Under a toy quadcopter's nose hangs a small camera that the user tilts by hand from level to 45° down, and this housing holds it; 300,000 a year. From the tilt axis and the middle, it is laid from above into 2 mm wide saddles that reach 11.0 mm out in two ears whose inner faces are 10.05 mm out, through an opening from 2.2 mm ahead of the axis to 4.2 mm behind; an O-ring 1.8 x 1 mm on each side must be squeezed to 0.8 mm against the ear to hold the angle. The top shell then closes the saddles 1.0 mm above the axis. Two ribs 4.3 mm behind the axis, 1.85 mm high above it and 3.1 to 5.5 mm out, are there to stop it at level, and a 45° face 3.05 mm behind the axis at full tilt; inside go a 6 x 6 x 1.8 mm module with a 4.6 mm lens barrel, a 7.1 mm bezel in front and a glued back plate.

The housing swings on its own pins, so pins, shell and stops are one ABS moulding. It parts through the tilt axis, which forms the round pins without slides.

The shell is 11 mm wide with a round chin and 1.15 mm walls, since it hangs where knocks land. On each side a barrel with four ribs ends 9.25 mm out. That leaves 0.8 mm to the ear and squeezes the O-ring by a fifth. The 1.8 mm pins run on to 10.9 mm, with 0.1 mm of play all round in the saddles.

Two horns at the top rear stop the camera at level, and the flat rear face meets the slope at 45°. The horns land not on the ribs but on the edge of the quadcopter's bottom shell at the rear of the opening that the camera is laid in through, which stands 2.01 mm above the axis, 0.16 mm higher than the ribs. Their undersides therefore lie 2.01 mm above the axis too; at the ribs' 1.85 mm they would meet that edge about 2° short of level. This leaves the horns 0.89 mm thick. If the edge wears down, the ribs catch them about 2° past level. Inside, a block on each side keeps the module square with 0.1 mm of play. The front has a 7.2 mm recess for the bezel.

CAD program (build123d, mm):

```python
"""Camera housing, drawn level. The origin lies on the tilt axis, in the middle; x runs along that axis, y up and z out through the lens."""

import math
from build123d import *

WALL = 1
STOUT = 1.15  # wall of the shell, which takes knocks
DRAFT = 1
CAM_R, CAM_CENTRE, CAM_TOP, CAM_FRONT, CAM_BACK, LENS_Y = 5.5, -1.7, 3, 1.85, -3.05, -2.3
BEZEL_D = 7.2
BEZEL_Z = CAM_FRONT - 0.9
BARREL_D, BARREL_END, BARREL_RIBS, RIB_PITCH = 4, 9.25, 4, 0.95
PIN_D, PIN_END = 1.8, 10.9
HORN_X, HORN_LOW, HORN_END = (3.3, 5.3), 2.01, -5  # stop the camera at level, on the edge of the bottom shell's opening
MODULE = (6, 6, 1.8)
MODULE_BARREL = 4.6
UP = (Align.CENTER, Align.CENTER, Align.MIN)


def level(z):
    return Plane.XY.offset(z)


def block(x, y, z0, z1, draft=0):
    """A rib or pocket over the ranges x and y at z0, which narrows by its draft on the way to z1."""
    with BuildPart() as solid:
        with BuildSketch(level(z0)):
            with Locations((sum(x) / 2, sum(y) / 2)):
                Rectangle(abs(x[1] - x[0]), abs(y[1] - y[0]))
        extrude(amount=z1 - z0, taper=draft)
    return solid.part


def post(at, d, z0, z1, draft=DRAFT):
    """A boss or core pin, d across at z0, which narrows by its draft on the way to z1."""
    r = d / 2 - abs(z1 - z0) * math.tan(math.radians(draft))
    with BuildPart() as solid:
        with Locations((*at, min(z0, z1))):
            if draft:
                Cone(*((d / 2, r) if z1 > z0 else (r, d / 2)), abs(z1 - z0), align=UP)
            else:
                Cylinder(r, abs(z1 - z0), align=UP)
    return solid.part


def pair(shape):
    return [shape, shape.mirror(Plane.YZ)]


def camera_outline(z, inset=0):
    with BuildSketch(level(z)) as outline:
        r = CAM_R - inset
        with BuildLine():
            chin_arc = ThreePointArc((-r, CAM_CENTRE), (0, CAM_CENTRE - r), (r, CAM_CENTRE))
            Polyline(chin_arc @ 1, (r, CAM_TOP - inset), (-r, CAM_TOP - inset), chin_arc @ 0)
        make_face()
    return outline.sketch


ledge = CAM_BACK + WALL + MODULE[2]
with BuildPart() as housing:
    loft([camera_outline(CAM_BACK, 0.04), camera_outline(0)])
    extrude(camera_outline(0), CAM_FRONT)
    fillet(housing.edges().group_by(Axis.Z)[-1], 0.3)
    with BuildSketch():  # ribbed barrel and pin
        Polygon((CAM_R - 0.3, 0), (PIN_END, 0), (PIN_END, PIN_D / 2 - 0.2), (PIN_END - 0.2, PIN_D / 2), (BARREL_END, PIN_D / 2),
                (BARREL_END, BARREL_D / 2 - 0.3), (CAM_R - 0.3, BARREL_D / 2 - 0.3), align=None)
        with Locations(*[(BARREL_END - 0.45 - k * RIB_PITCH, BARREL_D / 2 - 0.35) for k in range(BARREL_RIBS)]):
            Circle(0.35)
    add(revolve(axis=Axis.X).mirror(Plane.YZ))
    extrude(camera_outline(CAM_BACK, STOUT), ledge - CAM_BACK, mode=Mode.SUBTRACT)
    add(post((0, LENS_Y), BEZEL_D, CAM_FRONT, BEZEL_Z, 0), mode=Mode.SUBTRACT)
    add(post((0, LENS_Y), MODULE_BARREL + 0.1, CAM_BACK, CAM_FRONT, 0), mode=Mode.SUBTRACT)
    add(pair(block(HORN_X, (HORN_LOW, CAM_TOP - 0.1), CAM_BACK, HORN_END)))
    for s in (1, -1):  # clock the module and seat the back
        add(block((s * (MODULE[0] / 2 + 0.1), s * (CAM_R - WALL / 2)), (LENS_Y - 0.6, LENS_Y + 0.6), CAM_BACK + WALL, ledge))

result = housing.part
```
